To hold a rope drum still while a tool is changed, a hand-operated pin slides through the housing's rear wall into one of six cast holes in the drum's face, which run through its 6 mm wall and narrow inward from 11 to 10.5 mm, on a radius of 30 mm where the drum pulls with up to 16.7 N m. Measured back from the drum's face, the housing has a 10 mm bore from 2 to 21 mm with a conical floor, then a 6 mm hole; a coil spring, 7.6 mm inside and 9.2 outside, works in the bore and pushes the pin toward the drum. A 3 mm cross handle sits 31 mm back when parked; from there the pin lifts 2 mm, turns 60° and drops to 6 mm below the parked place. The outer end is in damp air, and 4,000 a year are wanted.

The load on the pin is 16.7/0.030 = 557 N. Its outer end stands in damp air, so it is turned from stainless 303, which also machines well.

Three steps do the work. The 9.9 mm head is 10 mm long: parked, it stands 1 mm off the drum; dropped, it enters the hole by 5 mm and keeps 3 mm in the housing's bore. The 7.3 mm neck guides the spring, which presses on the head. Its far shoulder meets the bore's conical floor after 2 mm of lift and so ends the pull. The 5.9 mm stem runs out through the rear hole and has a 3 mm cross hole for the handle.

When locked, the pin is supported at the bore's mouth and by the stem. The drum's hole narrows inward, so it bears on the pin's nose, 6.6 mm out from the bore's mouth. Bending then reaches about 82 N/mm², both in the neck and where the stem begins; 303 yields at 190 or more. The short hold on the head is the price of a 6 mm stroke.

CAD program (build123d, mm):

```python
"""Lock pin, as parked. z points back, away from the drum, whose face lies at z = 98."""

from build123d import *

LOCK_D, STEM_D, LOCK_SEAT, HANDLE_Y = 10, 6, 119, 129
LOCK_LIFT = 2
LOCK_HEAD = 10
LOCK_NOSE = 99
HANDLE_D = 3
FRONT = Rot(90, 0, 0)


def outline(corners):
    """A face through corners (x, y) or (x, y, radius)."""
    with BuildSketch() as face:
        Polygon(*[c[:2] for c in corners], align=None)
        for x, y, r in (c for c in corners if len(c) == 3):
            fillet(face.vertices().sort_by_distance((x, y, 0))[0], r)
    return face.sketch


def turned(profile):
    """A solid about z from corners (r, z) or (r, z, radius)."""
    with BuildPart() as solid:
        with BuildSketch(Plane.XZ):
            add(outline(profile))
        revolve()
    return solid.part


def stepped(steps, edge=0.4):
    """The profile of a shaft of steps (diameter, from, to), with both ends chamfered."""
    corners = [(d / 2, z) for d, *ends in steps for z in ends]
    (r0, z0), (r1, z1) = corners[0], corners[-1]
    return [(0, z0), (r0 - edge, z0), (r0, z0 + edge), *corners[1:-1], (r1, z1 - edge), (r1 - edge, z1), (0, z1)]


LOCK_SHOULDER = LOCK_SEAT + 0.6 - LOCK_LIFT  # it meets the bore's floor when the handle is lifted
LOCK_PIN = [(LOCK_D - 0.1, LOCK_NOSE, LOCK_NOSE + LOCK_HEAD), (7.3, LOCK_NOSE + LOCK_HEAD, LOCK_SHOULDER), (STEM_D - 0.1, LOCK_SHOULDER, HANDLE_Y + 5)]

with BuildPart() as pin:
    add(turned(stepped(LOCK_PIN)))
    with Locations(Pos(0, 0, HANDLE_Y) * FRONT):
        Cylinder(HANDLE_D / 2, LOCK_D, mode=Mode.SUBTRACT)

result = pin.part
```
